Above each leg rail of a reach forklift lies a hydraulic cylinder whose rod runs forward and back. Where the leg's top is level, shield it from above against boots and dropped goods.

- The leg's side plate stands along the outside. Its top edge is level for 671 mm ahead of the cylinder barrel's front end, then rises.
- The barrel's top is 4 mm below that edge. The rod's eye travels ahead of it, its top 8 mm below the edge.
- On the inner side a pin joins the eye to the moving mast carriage, so that side must stay open below the shield.
- The carriage passes 55 mm from the side plate.
- Nothing may stand above the leg's top edge.
- Load: a foot, 800 N on 100 mm of length, at the worst place.
- Two per truck, 600 a year.

The moving pin rules out any support on the inner side, so the shield is a shelf held along the side plate only. That makes thickness the main question: there are 8 mm between the leg's top edge and the eye.

I take 50 × 4 mm flat bar in S235, sawn to 650 mm. Flush with the top edge, it leaves 4 mm above the eye. A foot on the free edge gives 800 × 50 / (100 × 4² / 6) = 150 MPa and bends it about 0.3 mm, so it doesn't touch.

The 50 mm width stays 5 mm clear of the carriage. The bar starts 6 mm ahead of the barrel, whose top is level with the bar's underside, and ends 15 mm before the plate rises. It needs no holes or bends.

The weld needs a bevel. Nothing may stand above the leg, so a square edge takes only a fillet underneath, and with a 3 mm throat that sees 800 × 50 / (100 × 3² / 6) = 267 MPa, over the 235 MPa at which S235 yields. So the bar's top edge along the side plate has a 2 mm bevel at 45°, welded full length and ground flush, with the 3 mm fillet kept underneath. The two welds then work at least 3 mm apart, and the upper one sees 800 × 50 / 3 / (100 × 2) = 67 MPa. The other top edge has the same bevel, so either edge can go to the plate, but the bevels must face up.

CAD program (CadQuery, mm):

```python
"""Rail cover, a flat bar with both top edges bevelled. x runs forward from the truck's steering axis (the barrel ends at x = 424), z up from the floor; y = 0 is the bar's middle."""

import cadquery as cq

LEG_TOP = 233
REACH_CHANNEL = (138, 50, 15)
RAIL_COVER, RAIL_COVER_T = (430, 1080), 4
RAIL_COVER_BEVEL = 2  # for the weld along the side plate, ground flush

result = (
    cq.Workplane("XY", origin=(RAIL_COVER[0], 0, LEG_TOP - RAIL_COVER_T))
    .box(RAIL_COVER[1] - RAIL_COVER[0], REACH_CHANNEL[1], RAIL_COVER_T, centered=(False, True, False))
    .faces(">Z")
    .edges("|X")
    .chamfer(RAIL_COVER_BEVEL)  # both edges, so that either can go to the side plate
)
```
